Two ball bearings carry a short gear shaft in a robot's base. Something must keep their inner rings apart.

- Bearings: 10 × 22 × 6 mm; the inner rings are 13.8 mm across outside.
- Their outer rings are pressed against two shoulders, 34 mm apart, in a housing bored 19 mm between them.
- The shaft is 9.99 mm and slides through both bearings. It turns at up to 135 rpm, and the piece turns with it.
- Load: light axial push only; the radial load goes through the bearings.
- Greased, closed surroundings.
- Need: 60 a year.

The length decides whether the bearings run freely. I make it 34 mm, the same as the distance between the housing's shoulders, so that inner and outer rings stand equally far apart and neither bearing is pushed sideways.

The rest is a plain tube. A 10.2 mm bore slips over the shaft without locating on it. The 13 mm outside stays within the inner rings' faces, so it cannot rub on seals or outer rings, and it leaves 3 mm to the housing. That gives a 1.4 mm wall, ample for a light axial push.

Turned aluminium does the job: drilled, turned outside, and faced to length. The two end faces are the only ones that need care, since they must be parallel.

CAD program (FreeCAD, mm):

```python
"""Bearing spacer."""

import FreeCAD as App
import Part
from FreeCAD import Vector

BEARINGS = {"698": (8, 19, 6), "6900": (10, 22, 6), "F6802": (15, 24, 5), "6803": (17, 26, 5), "6808": (40, 52, 7), "6808NR": (40, 52, 7), "RB6013": (60, 90, 13)}
CARTRIDGE_LENGTH = 46


def tube(outside, bore, length):
    sleeve = Part.makeCylinder(outside / 2, length)
    return sleeve.cut(Part.makeCylinder(bore / 2, length))


bore, _, width = BEARINGS["6900"]

result = tube(bore + 3, bore + 0.2, CARTRIDGE_LENGTH - 2 * width)
Part.show(result)
```
